- The moving member of a miniature roller slide; it carries tooling on top and a plate in front.
- Datum: mid-width x, its rear end y, the slide's base z.
- Four hardened strips, 1.5 wide, 1.9 high and 37.65 long, seat in corners at x ±1.9, z 22.48 and 28.32. Rollers press them in.
- Housing: channel 8.2 wide, floor z 20.4, top z 28.58; below the floor a slot 6 wide, down to z 16.15.
- A 3.18 x 14.29 mm hardened stop pin stands at y 13.2, lower end z 16.5. Two #6-32 stroke screws, one in front and one behind, strike it at z 18 with an estimated 290 N.
- Front plate: two #4-40 screws at z 29.4 and 23.05; a notch 0.6 deep takes the table's end, with 0.08 play across head and foot. Rear: one M2 screw at z 25.4 holds a washer over the strips.
- Top, z 32.7: two #4-40 23.8 apart and two 3/32 in dowels 12.7 apart, centred on y 16.1.
- Roll moment 3.4 N m; 1,200 needed yearly.

An I section follows from the strips: a 3.8 mm web between two grooves 5.84 mm high. It is milled from 6061-T6 bar with both grooves cut in one clamping, so the four seats stay parallel, then hard anodised with the tapped and reamed holes plugged. Even a 0.025 mm coat would close a reamed hole by about 0.025 mm: the dowels would not enter, and the stop pin's interference would grow from 0.015 to 0.04 mm.

The foot is 7.7 mm wide and runs 0.25 mm clear of each channel wall. The head widens to 9.52 mm above the housing, with 0.42 mm between them, and gives depth for the tooling holes.

The stop pin needs a firm press fit, but a press in the web would swell the strip seats. A window 5.5 x 6.2 mm therefore clears the web around the pin, which is held only in the foot and the head, in a hole 0.015 mm under its size. A 5.4 mm boss below the foot carries the pin down to z 19.95, so the blow acts only about 2 mm below its support.

The lower plate screw leaves under 0.5 mm of web beside its thread, the thinnest place here.

The model, in CadQuery:

```python
"""Table."""

import math
import cadquery as cq


class Thread:
    def __init__(self, name, d, pitch, drill):
        self.name = name
        self.d = d
        self.pitch = pitch
        self.drill = drill


INCH = 25.4
M2 = Thread("M2", 2, 0.4, 1.6)
UNC4 = Thread("4-40 UNC", 0.112 * INCH, INCH / 40, 2.25)
DOWEL_D = 2.4  # slip fit for 3/32 in dowels
REAM_STOCK = 0.2
DRILL_POINT = 140
EDGE = 0.2  # edge break
MOUTH = 0.15  # countersink of the holes in outer faces, a side
GUIDE_Z = 25.4
KEEPER_THREAD_DEPTH = 4.7
TABLE_W, TABLE_TOP, TABLE_BOTTOM, TABLE_STEP_Z = 9.52, 32.7, 20.8, 29  # an I section
TABLE_FOOT_W = 7.7  # runs clear of the channel's walls, with room for both coats and the seats' scatter
TABLE_WEB, GROOVE_H = 3.8, 5.84
TABLE_Y, TABLE_L = 2.4, 37.85
TABLE_HOLES_Y, TABLE_THREAD_PITCH, TABLE_DOWEL_PITCH, TABLE_MOUTH_D = 16.1, 23.8, 12.7, 3.4
TABLE_THREAD_DEPTH, TABLE_DOWEL_DEPTH = 4.3, 3.2
STOP_PIN_D, STOP_PIN_L, STOP_PIN_PRESS = 3.18, 14.29, 0.015  # 1/8 in dowel, ASME B18.8.2
STOP_PIN_Y, STOP_PIN_Z = 15.6, 16.5  # y from the housing's rear face, as TABLE_Y, with the slide retracted; z of its lower end, which the slot's floor keeps captive
STOP_BOSS_D, STOP_BOSS_Z = 5.4, 19.95  # carries the pin down to just above the stroke screws
WEB_WINDOW_L, WEB_WINDOW_H, WEB_WINDOW_R = 5.5, 6.2, 1.6
STOP_PIN_HOLE = STOP_PIN_D - STOP_PIN_PRESS  # a 0.1246 in reamer
STOP_PIN_SEAT = STOP_PIN_Z + STOP_PIN_L - STOP_BOSS_Z
PLATE_SCREW_Z = (29.4, 23.05)
CAP_SCREW_THREAD_DEPTH = 6.2
SIDES = (-1, 1)
UP = (0, 0, 1)
DOWN = (0, 0, -1)
REARWARD = (0, -1, 0)
FORWARD = (0, 1, 0)
TABLE_THREADS = [(0, TABLE_HOLES_Y + s * TABLE_THREAD_PITCH / 2, TABLE_TOP) for s in SIDES]
TABLE_DOWELS = [(0, TABLE_HOLES_Y + s * TABLE_DOWEL_PITCH / 2, TABLE_TOP) for s in SIDES]
TABLE_PIN = (0, STOP_PIN_Y - TABLE_Y, STOP_BOSS_Z)


def point_length(d):
    return d / 2 / math.tan(math.radians(DRILL_POINT / 2))


def drill_depth(thread, depth):
    """How deep a blind hole is drilled for a thread of that depth."""
    return round(depth + 1.5 * thread.pitch + 0.1, 1)


def reamer_drill(d, depth):
    """Diameter and depth of the hole that a reamer follows."""
    return round(d - REAM_STOCK, 1), depth + 0.6


def stepped_hole(*steps):
    """A cutter below the origin, given as (diameter, depth) from its mouth down."""
    section = [(0, 0), *((d / 2, -depth) for d, depth in steps)]
    return cq.Workplane("XZ").polyline(section).close().revolve(360, (0, 0, 0), (0, 1, 0))


def lead_in(d, mouth=None, at=0):
    mouth = mouth or d + 2 * MOUTH
    return (mouth, at), (d, at + (mouth - d) / 2)


def drilled(d, depth):
    return (d, depth), (0, depth + point_length(d))


def tapped_hole(thread, depth, mouth=None):
    deep = drill_depth(thread, depth)
    return stepped_hole(
        *lead_in(thread.d, mouth), (thread.d, depth), (thread.drill, depth), *drilled(thread.drill, deep)
    )


def reamed_hole(d, depth):
    pilot, deep = reamer_drill(d, depth)
    return stepped_hole(*lead_in(d), (d, depth), (pilot, depth), *drilled(pilot, deep))


def cut_holes(body, hole, normal, *points):
    """Cut the hole at places on a face with that outward normal."""
    for p in points:
        body = body.cut(hole.val().moved(cq.Plane(origin=p, normal=normal).location))
    return body


table = (
    cq.Workplane("XY", origin=(0, 0, TABLE_STEP_Z))
    .box(TABLE_W, TABLE_L, TABLE_TOP - TABLE_STEP_Z, centered=(True, False, False))
    .faces(">Z")
    .edges()
    .chamfer(EDGE)
)

# Foot, with a groove for two small ways on each side
grooves = (
    cq.Workplane("XZ")
    .pushPoints([(s * (TABLE_WEB + TABLE_W) / 2, GUIDE_Z) for s in SIDES])
    .rect(TABLE_W, GROOVE_H)
    .extrude(-TABLE_L)
)
foot = (
    cq.Workplane("XY", origin=(0, 0, TABLE_BOTTOM))
    .box(TABLE_FOOT_W, TABLE_L, TABLE_STEP_Z - TABLE_BOTTOM, centered=(True, False, False))
    .cut(grooves)
)
table = table.union(foot)

table = cut_holes(table, tapped_hole(UNC4, TABLE_THREAD_DEPTH, mouth=TABLE_MOUTH_D), UP, *TABLE_THREADS)
table = cut_holes(table, reamed_hole(DOWEL_D, TABLE_DOWEL_DEPTH), UP, *TABLE_DOWELS)

# Stop pin: boss, window and hole
boss = cq.Workplane("XY", origin=TABLE_PIN).circle(STOP_BOSS_D / 2).extrude(TABLE_BOTTOM - STOP_BOSS_Z)
window = (
    cq.Workplane("YZ", origin=(0, TABLE_PIN[1], GUIDE_Z))
    .rect(WEB_WINDOW_L, WEB_WINDOW_H)
    .extrude(TABLE_W, both=True)
    .edges("|X")
    .fillet(WEB_WINDOW_R)
)
table = table.union(boss).cut(window)
table = cut_holes(table, reamed_hole(STOP_PIN_HOLE, STOP_PIN_SEAT), DOWN, TABLE_PIN)

table = cut_holes(table, tapped_hole(M2, KEEPER_THREAD_DEPTH), REARWARD, (0, 0, GUIDE_Z))
table = cut_holes(
    table, tapped_hole(UNC4, CAP_SCREW_THREAD_DEPTH), FORWARD, *((0, TABLE_L, z) for z in PLATE_SCREW_Z)
)

result = table
```
